A toy cart has two of these, each joining a pair of toothed wheels whose teeth must line up across the cart.

All positions are from the cart's centreline. The wheels have blind bores with floors at ±19.5 mm, and those floors set the wheel spacing. They grip from 16 mm outwards, in a 1.92 mm D-shaped bore whose flat lies 0.56 mm from the axis. Nearer the centre the bores are 2.1 mm. The part turns in 2.2 mm holes in plywood walls between 9 and 12 mm each side, with 0.4 mm end play each way, 0.8 mm in all.

On one of the two, a gear with a round 1.92 mm bore grips within 1 mm of the centreline. It is pushed on over one end and must slip evenly if the wheels are forced.

Design load: 35 N down on each wheel, acting at 17.5 mm. Classroom hands, no oil. We need 40,000 a year.

Wheel spacing depends on the length, so this is a plain 2 mm wire 39 mm long, with both ends meeting the bore floors.

A flat at each end, on the same side, sets the two wheels' teeth in line. The flats lie 0.6 mm from the axis, which presses them 0.04 mm into the wheel's own flat. They are 5 mm long and start at 14.5 mm, outside the walls, so the running surface stays round. The middle is left smooth so that the gear can slip there without cutting its bore. Each flat runs out inwards in a 30° slope, from 14.5 mm in to 13.8 mm, which is still outside the walls. The gear is pushed over one of these slopes. A square step there, 0.4 mm high, would shave up to 0.04 mm from nearly a third of the bore's round, so that it would no longer slip evenly.

The worst bending is at the wall's outer face: 35 N x 5.5 mm / 0.785 mm³ = 245 MPa. That calls for steel, and drawn bolt wire should bear it. At 40,000 a year the wire is cropped and its flats are pressed, with no machining. The die must close round the wire and hold it to 2 mm, because each flat with its slope displaces about 2.3 mm³ of steel, which would otherwise spread sideways and stretch the gear's bore. The steel runs out lengthways instead, so the wire is cropped about 1.6 mm short and pressed out to 39 mm. It is then tumbled and nickelled against damp hands. Chamfers of 0.3 mm lead it into the bores.

The model, in CadQuery:

```python
"""Axle. Smooth wire; the flats at its ends face +x, and set the teeth of its two wheels in line."""

import cadquery as cq

SHAFT = 2
LEAD_IN = 0.3
AXLE_LENGTH, AXLE_FLAT, AXLE_FLAT_LENGTH = 39, 0.6, 5  # the flats lie that far from the axis, both on one side
AXLE_SLOPE = 0.7  # over that length each flat rises inwards to the round, at 30 degrees, so that no step shaves the gear's bore

axle = (
    cq.Workplane("XY")
    .circle(SHAFT / 2)
    .extrude(AXLE_LENGTH / 2, both=True)
    .edges("%CIRCLE and (<Z or >Z)")
    .chamfer(LEAD_IN)
)

start = AXLE_LENGTH / 2 - AXLE_FLAT_LENGTH
flat = (  # a flat and its slope, at either end
    cq.Workplane("XZ")
    .polyline([
        (AXLE_FLAT, start),
        (SHAFT - AXLE_FLAT, start - 2 * AXLE_SLOPE),
        (SHAFT - AXLE_FLAT, AXLE_LENGTH),
        (AXLE_FLAT, AXLE_LENGTH),
    ])
    .close()
    .extrude(SHAFT, both=True)
)

result = axle.cut(flat).cut(flat.mirror("XY"))
```
